- Clamps a mains cable against the underside of a copper contact. An M8 set screw in the cage stands on the contact and draws the cage up.
- Datum: the contact's underside. The contact is 14 mm wide and 4 thick, and on some terminals a copper link of the same section lies on top of it.
- Cables: 10 to 70 mm² copper, the largest about 11 across. The way in must open to 11.5.
- The cage slides in an insulating pocket: 22.1 between its guides, 16.2 along the cable, from 14 below the datum to 25 above it.
- Tightened with 5 N m. A set screw has no friction under a head, so it pulls with about 5 / (0.13 x 0.008) = 4.8 kN.
- Sixteen in each switch, 48,000 a year.

At 48,000 a year I wrap the cage from 2.5 mm strip in a progressive die. DC01 is soft enough to fold to a 1.25 inside radius; afterwards the cage is case-hardened, so that the thread bears repeated tightening, then zinc plated and baked.

The inside height is a sum: 11.5 for the cable, 4 for the contact and 4 for a link, so 19.5 mm. Inside it is 16.7 wide, which clears the 14 mm copper; outside 21.7, which slides between the guides.

The strip's two ends lie over each other at the top, and the M8 thread runs through both. That gives 5 mm, or four turns, with 1.2 kN on each. A single layer would have two turns with 2.4 kN each. The screw also pins the laps together, so the cage cannot open under load and needs no weld. Each lap reaches 7 past the screw's axis, which leaves 3 of steel beyond the thread. Along the cable the cage is 15.5 long.

The model, in build123d:

```python
"""Terminal cage. The screw stands on the contact and draws the case-hardened cage up against the cable, with 4.8 kN at 5 N m.
The origin lies on the screw's axis, in the cage's underside, with Z toward the screw. With the cage fully open, the contact's underside is at Z = 14"""

from build123d import *

CAGE_W = 16.7
CAGE_H = 19.5
CAGE_L = 15.5
CAGE_T = 2.5
CAGE_R = 1.25
CAGE_LAP = 7
CAGE_TOP = CAGE_H + 3 * CAGE_T + 0.05


def discs(d, centres=((0, 0),)):
    with BuildSketch() as sketch:
        with Locations(*centres):
            Circle(d / 2)
    return sketch.sketch


def outline(corners):
    """A polygon; a corner (x, y, r) is rounded."""
    points = [c[:2] for c in corners]
    if sum(a[0] * b[1] - a[1] * b[0] for a, b in zip(points, points[1:] + points[:1])) < 0:
        points.reverse()
    with BuildSketch() as sketch:
        Polygon(*points, align=None)
        for x, y, r in (c for c in corners if len(c) == 3):
            fillet(sketch.vertices().sort_by_distance((x, y, 0))[0], r)
    return sketch.sketch


def folded(path, t, r):
    """The section of a strip along its middle line, bent square at each corner with the inside radius r."""
    ways = [(Vector(*b) - Vector(*a)).normalized() for a, b in zip(path, path[1:])]
    sides = {1: [], -1: []}
    for k, (x, y) in enumerate(path):
        before, after = ways[max(k - 1, 0)], ways[min(k, len(ways) - 1)]
        turn = before.cross(after).Z
        mean = before + after if turn else before
        for side, edge in sides.items():
            corner = (x - side * mean.Y * t / 2, y + side * mean.X * t / 2)
            edge.append((*corner, r if turn * side > 0 else r + t) if turn else corner)
    return outline(sides[-1] + sides[1][::-1])


def pad(sketch, start, end, draft=0, plane=Plane.XY, mode=Mode.ADD, r=0):
    """Extrudes a sketch from one height over the plane to another; with draft it narrows on the way, and r rounds its end."""
    prism = extrude(sketch, amount=abs(end - start), dir=(0, 0, 1), taper=draft, mode=Mode.PRIVATE)
    if r:
        prism = Part([solid.fillet(r, solid.edges().group_by(Axis.Z, tol_digits=3)[-1]) for solid in prism.solids()])
    if end < start:
        prism = prism.mirror(Plane.XY)
    add(prism.moved(plane.offset(start).location), mode=mode)


def pocket(sketch, start, end, draft=0, plane=Plane.XY, r=0):
    pad(sketch, start, end, draft, plane, Mode.SUBTRACT, r)


side, floor = (CAGE_W + CAGE_T) / 2, CAGE_T / 2
under, over = CAGE_H + 1.5 * CAGE_T, CAGE_TOP - CAGE_T / 2
with BuildPart() as cage:
    pad(folded([(CAGE_LAP, under), (-side, under), (-side, floor), (side, floor), (side, over), (-CAGE_LAP, over)], CAGE_T, CAGE_R), -CAGE_L / 2, CAGE_L / 2, plane=Plane.XZ)
    pocket(discs(8), CAGE_H, CAGE_TOP)  # M8 through both laps: four hardened turns

result = cage.part
```
